- Undriven axle of a toy tank with a pulley on each end; the same axle serves at the rear and at both road-wheel places.
- Datum: the tank's middle plane.
- Supports: at the rear, 2.2 mm holes in plastic webs from 35.5 to 37.3 on both sides; at the road wheels, steel plates from 37.3 to 38.1 with 2.2 mm slots.
- Pulleys: 4.2 wide, inner faces at 46.8, gripping a 2 mm axle by friction.
- The axle is pushed in from one side, through both supports.
- It must suit school construction sets with 2 mm axles.
- Tank width: at most 125.
- Turns at 36 rpm. A hard drop puts up to 36 N on each road pulley.
- 60,000 a year.

The axle has to slide through both supports from one side, and friction holds its pulleys, so it gets no shoulders or heads. That leaves plain 2 mm wire, straightened and cut to 110 mm: 4 mm stands out beyond each pulley, and the tank stays within its width. A 0.4 mm chamfer at both ends leads it into the holes and into the pulleys' tight bores.

In a hard drop each road pulley pushes 10.8 mm outside its plate. 36 × 10.8 = 389 N·mm on a section of π × 2³ / 32 = 0.785 mm³ is 495 MPa. Mild steel would bend well before that. C45 wire is about at its yield, so the worst drop may leave a slight bend. A thicker axle would no longer fit the schools' parts, so I accept this and have it tested.

Nickel keeps the wire from rusting in children's hands and smooth in its bearings.

CAD program (build123d, mm):

```python
"""Idler shaft, along Z. One end is at z = 0, so the tank's middle plane is at z = 55."""

from build123d import *

SHAFT_D, SHAFT_L, SHAFT_CHAMFER = 2, 110, 0.4
BOTTOM = (Align.CENTER, Align.CENTER, Align.MIN)
length = SHAFT_L

with BuildPart() as bar:
    Cylinder(SHAFT_D / 2, length, align=BOTTOM)
    chamfer(bar.edges().filter_by(GeomType.CIRCLE), SHAFT_CHAMFER)

result = bar.part
```
